- One of two opposite latches that hold a prosthetic hand in its forearm ring. Each must hold alone; the wearer frees the hand by pressing both.
- Datum: the wrist's axis for radii, the wrist plate's rear face for depth toward the forearm.
- Guide: a radial pocket in the hand's spigot, 8 mm wide with 2.6 mm corners, to depth 15, floor at radius 8.8. The wrist plate's recess, radius 18.5, covers its front 0.8 mm.
- Ring: front face at depth 6.1, bore radius 17, groove radius 18.7 from depth 10 to 15.
- The gap between plate (radius 25) and ring is 6.1 mm, too narrow for a fingertip to reach in; the forearm's skin lies at radius 27.5.
- Spring: 5.5 mm diameter, 6.9 mm long when latched, at depth 11, on the pocket's floor.
- Load: 152 N pull, on top of the 76 N with which the wrist's two click springs push the hand out of the ring. The hand must latch when pushed home.
- Sweat and dust. 2,000 a year.

The hook reaches radius 18.1, which is 1.1 mm over the ring's bore. Over a width of 7.85 mm, the pull and the click springs, 228 N together, give 26 MPa. The load is small but the hook rubs round the groove at every turn of the wrist, so the latch is milled from 420 stainless steel and hardened.

Its foot stands at radius 10.5, 1.7 mm above the pocket's floor. That stroke brings the hook 0.6 mm inside the bore at its middle, and 0.1 mm at its corners. A ramp of 30° on the hook's nose lets the ring press the latch in.

The button rises to radius 27.5, level with the forearm, and still stands 0.8 mm above the plate's rim when pressed. Between button and hook, a waist at radius 16.4 passes under the ring. A heel in front catches under the plate's recess and stops the latch outward. A 5.7 mm hole, 5.2 mm deep, holds the spring; its floor is flat and leaves 0.7 mm of steel below the waist.

The part in build123d (millimetres):

```python
"""Wrist latch. From the hand's side: a heel that stops under the wrist plate's rim, the button in the wrist's neck, a waist that clears the coupling ring, and the hook.
X runs from the wrist plate's rear face toward the hand, so depths toward the forearm are negative; Z runs outward from the wrist's axis."""

import math
from collections import namedtuple
from build123d import *

Hole = namedtuple("Hole", "at way d depth finish through sink", defaults=("drill", True, 0))
PITCH = {1.6: 0.35, 2: 0.4, 2.5: 0.45, 3: 0.5, 4: 0.7, 5: 0.8, 5.5: 0.5, 6: 0.5, 12: 1}
NECK_X = (-6, 0.8)
WRIST_PLAY = 0.08
LATCH_X = -11
LATCH_STROKE = 1.7
LATCH_W, LATCH_PLAY, LATCH_CORNER, HOOK_X, HOOK_RAMP = 8, 0.15, 2.6, (-15, -10), 2.2  # the hook's lead-in rises at 30 degrees
LATCH_FOOT, LATCH_WAIST, HOOK_R, BUTTON_R = 10.5, 16.4, 18.1, 27.5  # from the wrist's axis: the button lies level with the forearm shell, and above the neck's rims when pinched
LATCH_SPRING = (5.5, 6.9)


def spot(frame, *point):
    return tuple((frame * Pos(*point)).position)


def way(frame, *direction):
    return tuple((frame * Pos(*direction)).position - frame.position)


def belt(*wheels):
    """The face inside a belt that runs anticlockwise round circles (x, y, r); a negative r is a hollow, none a corner."""
    wheels = [(Vector(w[0], w[1]), w[2] if len(w) > 2 else 0) for w in wheels]
    runs, edges = [], []
    for (a, ra), (b, rb) in zip(wheels, wheels[1:] + wheels[:1]):
        run = (b - a).normalized().rotate(Axis.Z, math.degrees(math.asin((ra - rb) / (b - a).length)))
        out = Vector(run.Y, -run.X)
        runs.append((a + out * ra, b + out * rb, run))
    for (start, end, run), (following, _, _) in zip(runs, runs[1:] + runs[:1]):
        edges.append(Edge.make_line(start, end))
        if (following - end).length > 1e-6:
            edges.append(Edge.make_tangent_arc(end, run, following))
    return Face(Wire(edges))


def window(x0, x1, y0, y1, r=0.0):
    return belt((x0 + r, y0 + r, r), (x1 - r, y0 + r, r), (x1 - r, y1 - r, r), (x0 + r, y1 - r, r))


def across(sketch, y0, y1, mode=Mode.ADD, at=Location()):
    """Extrudes a side view (x, z) from y0 to y1."""
    return extrude(at * (Plane.XZ.offset(-y0) * sketch), y1 - y0, dir=way(at, 0, 1, 0), mode=mode)


def upright(sketch, z0, z1, mode=Mode.ADD, at=Location()):
    """Extrudes a plan (x, y) from z0 to z1."""
    return extrude(at * Pos(0, 0, z0) * sketch, z1 - z0, dir=way(at, 0, 0, 1), mode=mode)


def lathe(profile, mode=Mode.ADD, at=Location()):
    """Revolves corners (diameter, z) about Z."""
    outline = Face(Wire.make_polygon([spot(at, d / 2, 0, z) for d, z in profile]))
    return revolve(outline, Axis(at.position, way(at, 0, 0, 1)), mode=mode)


def pilot(hole):
    """Diameter and depth of the drill that a hole starts with."""
    if hole.finish == "tap":
        return round(hole.d - PITCH[hole.d], 2), hole.depth + (0 if hole.through else 2.5 * PITCH[hole.d])
    if hole.finish == "ream":
        return round(hole.d - (0.2 if hole.d > 3.5 else 0.1), 1), hole.depth + (0 if hole.through else 0.6)
    return hole.d, hole.depth


def drill(holes):
    for hole in holes:
        d, depth = pilot(hole)
        mouth = [(0, 0), (hole.sink, 0), (hole.d, (hole.sink - hole.d) / 2)] if hole.sink else [(0, 0), (hole.d, 0)]
        floor = [(0, depth)] if hole.through else [(d, hole.depth), (d, depth), (0, depth + 0.3 * d)]
        lathe(list(dict.fromkeys(mouth + [(hole.d, hole.depth)] + floor)), Mode.SUBTRACT, Plane(hole.at, z_dir=hole.way).location)


LATCH_HOLE = Hole((LATCH_X, 0, LATCH_FOOT), (0, 0, 1), LATCH_SPRING[0] + 0.2, LATCH_SPRING[1] - LATCH_STROKE)


def latch_pocket(play=0.0):
    """Seen from outside. It is open toward the wrist plate, which shuts the latch in"""
    return window(HOOK_X[0] + play, NECK_X[1] + LATCH_W, play - LATCH_W / 2, LATCH_W / 2 - play, LATCH_CORNER)


nose, hook, near, far, heel = HOOK_X[0], HOOK_X[1] - WRIST_PLAY, NECK_X[0] + 0.3, -0.3, NECK_X[1] - LATCH_PLAY / 2
with BuildPart() as latch:
    across(belt((nose, LATCH_FOOT), (heel, LATCH_FOOT), (heel, HOOK_R), (far, HOOK_R), (far - 1, BUTTON_R - 1, 1), (near + 1, BUTTON_R - 1, 1), (near, LATCH_WAIST),
                (hook, LATCH_WAIST), (hook, HOOK_R), (hook - 1.1, HOOK_R), (nose, HOOK_R - HOOK_RAMP)), -LATCH_W, LATCH_W)
    upright(latch_pocket(LATCH_PLAY / 2), 0, 30, Mode.INTERSECT)
    drill([LATCH_HOLE])

result = latch.part
```
